The fork lifts a valve drive's clutch from motor to hand drive. Its level pivot axis is the datum.

The clutch's upright axis passes 16.1 mm in front. Clutch and the sleeve above are 72 mm across. Two 8 × 18 mm pins in the fork run in the clutch's groove, 65.6 mm across its root. They start beside the clutch's axis, 8 mm below the pivot, and rise 12 mm.

A 16 mm lever rod turns the fork from one side, through a 6 mm spring pin that crosses it 44 mm from the clutch's axis; a fixed 12 mm trunnion carries the other. There, a latch and spring on the pin need 6.5 mm beside the clutch. The spring's 2 mm peg sits 8 mm from the pin, straight below it when the pins are 2.6 mm above the pivot.

Room: 53 mm each side of the clutch's axis, 24 mm below the pivot, 34 mm above, and a rear wall of 55 mm radius centred 17.9 mm behind it.

Hand load: 360 N at 270 mm. Oily; 300 a year.

A U-shaped fork lets the clutch slide in from the open side, with its groove over the pins. I cut it by laser from 25 mm S355 plate and drill the five level holes from the edges. The 6 mm pin hole through the plate is drilled too, as it is too narrow for the laser.

As the lift starts, the hand's pull becomes 360 × 270 / 16.1 = 6.0 kN at the clutch, 3.0 kN on each pin. The lever's arm is 14 mm thick. Its weakest section is at the pivot, where the 16.1 mm rod hole and a crossing 6 mm pin hole leave a section modulus of 611 mm³: 3,020 × 16.1 / 611 = 80 MPa. The trunnion's arm is only 8.5 mm thick, to leave room for the latch, and sees 62 MPa in bending. Its pin bears on the clutch 12.3 mm inboard of the arm's middle, and so twists it too: 3,020 × 12.3 / 480 = 77 MPa of shear, worth 134 MPa of tension. The plate yields at 345 MPa.

The pin holes are 7.97 mm for a press fit, the trunnion's is 12.2 mm so that it turns. The pins are pressed to a gauge that leaves 66 mm between their tips, which puts each 0.2 mm off the groove's root. Their outer ends then lie about flush with the outer faces, 102 mm apart, but those can't set the gap: in plate this thick a laser's cut can stray by more than 0.2 mm. For the same reason the trunnion side's pin goes in first, until it stands 9.5 mm out of its arm's inner face: 3 mm for the groove and 6.5 mm for the latch and spring.

The bridge's outer corners have a 28 mm radius. Square ones would strike the round rear wall.

The model, in CadQuery:

```python
"""Fork."""

import math
import cadquery as cq

WHEEL_W = 22
FORK_ARM, FORK_T, FORK_W, FORK_FRONT, FORK_BACK, FORK_BRIDGE, TRUNNION_D = 18, 25, 102, -42.5, 37, (31, 47), 12
LATCH_L = 28.6
PEG_D = 2
FORK_PEG = 8
LEVER_D = 16
LEVER_Z = 37
LEVER_PIN = 6
LEVER_PLAY = 0.2
FORK_LATCHED = math.degrees(math.asin((LEVER_Z - (WHEEL_W / 2 + LATCH_L)) / FORK_ARM))
LEVER_PIN_Y = (FORK_BACK + FORK_W / 2) / 2
PIN_PRESS = 0.03


def polar(r, angle):
    return r * math.cos(math.radians(angle)), r * math.sin(math.radians(angle))


def fork_body():
    """Two short arms, one for the lever rod and one for the trunnion, and a bridge behind the clutch."""
    tip, side, (inner, outer) = -FORK_ARM - 8, FORK_W / 2, FORK_BRIDGE
    body = (
        cq.Workplane("XY")
        .polyline([(outer, side), (tip, side), (tip, FORK_BACK), (inner, FORK_BACK),
                   (inner, FORK_FRONT), (tip, FORK_FRONT), (tip, -side), (outer, -side)])
        .close()
        .extrude(FORK_T / 2, both=True)
    )
    for x, radius in (outer, 28), (inner, 16), (tip, 2):
        body = body.edges("|Z").filter(lambda e: abs(e.Center().x - x) < 0.01).fillet(radius)
    return body


peg_x, peg_z = polar(FORK_PEG, -90 - FORK_LATCHED)

back_holes = (
    cq.Workplane("XZ", origin=(0, FORK_W / 2, 0))
    .circle((LEVER_D + LEVER_PLAY / 2) / 2)
    .moveTo(-FORK_ARM, 0).circle((8 - PIN_PRESS) / 2)
    .extrude(16)
)
front_holes = (
    cq.Workplane("XZ", origin=(0, -FORK_W / 2, 0))
    .circle((TRUNNION_D + LEVER_PLAY) / 2)
    .moveTo(-FORK_ARM, 0).circle((8 - PIN_PRESS) / 2)
    .moveTo(-FORK_ARM + peg_x, peg_z).circle(PEG_D / 2)
    .extrude(-16)
)
lever_pin = cq.Workplane("XY").center(0, LEVER_PIN_Y).circle(LEVER_PIN / 2).extrude(FORK_T, both=True)

result = fork_body().cut(back_holes).cut(front_holes).cut(lever_pin)
```
